The windows at both ends of a food-handling cell are clear panes, held by single screws along their sides and top. Please design the small holder that takes one such screw and joins it to the steel frame.

Take the line where the pane's back face meets the frame's surface as datum. The frame's surface runs straight back from there, square to the pane, and is at least 19 mm deep. The screw's centre is 22 mm from the frame. It is an M6 × 14, passes a pane 6 mm thick, and can take a thin nut of 3 mm behind the holder.

Somebody leaning on the window may put 300 N on one screw, square to the pane. The place is hosed with cleaning agents every day. Each cell has 20, so 500 a year.

Five hundred small holders a year should need as little work as possible, so this one is a 16 mm slice sawn from 30 × 30 × 4 mm stainless angle, with one M6 thread. One leg is welded to the frame. The other lies flat behind the pane, with the thread 22 mm from the heel.

The screw has 14 − 6 = 8 mm left behind the pane. The 4 mm leg and the 3 mm nut use 7 of them. Four millimetres is a short thread for M6, so the nut lengthens it and locks the screw.

A push of 300 N bends the upright leg over the 18 mm from the screw to the inside of the heel. On a section of 16 × 4 mm that is 5,400 / 42.7 = 127 MPa, below the yield of 304 at about 210 MPa.

CAD program (CadQuery, mm):

```python
"""Pane lug."""

import cadquery as cq

PLATE = 4
LUG_REACH = 22
LUG_WIDTH = 16
ANGLE = 30

result = (
    cq.Workplane("XZ")
    .polyline([(0, 0), (ANGLE, 0), (ANGLE, PLATE), (PLATE, PLATE), (PLATE, ANGLE), (0, ANGLE)])
    .close()
    .extrude(LUG_WIDTH / 2, both=True)
    .cut(cq.Workplane("YZ").center(0, LUG_REACH).circle(6 / 2).extrude(PLATE))
)
```
